A robot joint's housing ends in a round rim, 120 mm outside and 112 mm inside, cut off by a plane that leans 13° from square to its axis. A cover stands parallel to that plane, held 2 mm off it by four posts inside. Its edge faces the rim between about 115.5 and 120 mm diameter, measured square to the axis. We need the seal for this gap, against dust and splashes, at 0 to 45 °C indoors. The cover is held only by four M3 screws and comes off for service. 6,000 a year.

The posts set the gap, so the seal only has to fill it, and four M3 screws can't press a hard gasket flat. I choose closed-cell foam 3 mm thick. The 2 mm gap squeezes it by a third, which takes up unevenness in both rims.

A round barrel cut at 13° gives an ellipse, so a round ring would not follow the rim. The outer edge is 119.8 mm across the short way and 119.8 / cos 13° = 123.0 mm the long way, just inside the housing's skin. The inner edge is 113.4 x 116.4 mm. That leaves a band about 3.2 mm wide that lies wholly on the rim and reaches inward past the cover's edge.

The piece is flat with two plain outlines, so it is die-cut from sheet in one stroke. It needs no screw holes, because the posts stand inside it.

CAD program (CadQuery, mm):

```python
"""Large cap gasket."""

import math
import cadquery as cq

barrel_r = 60
rim_slant = 13
GASKET_T = 3


def tan(degrees):
    return math.tan(math.radians(degrees))


def gasket_radii(barrel_r, rim_slant):
    """Half axes of the outer and inner edge: the barrel, cut on the slant."""
    return [(r * math.hypot(1, tan(rim_slant)), r) for r in (barrel_r - 0.1, barrel_r - 3.3)]


outer, inner = gasket_radii(barrel_r, rim_slant)

result = cq.Workplane("XY").ellipse(*outer).ellipse(*inner).extrude(GASKET_T)
```
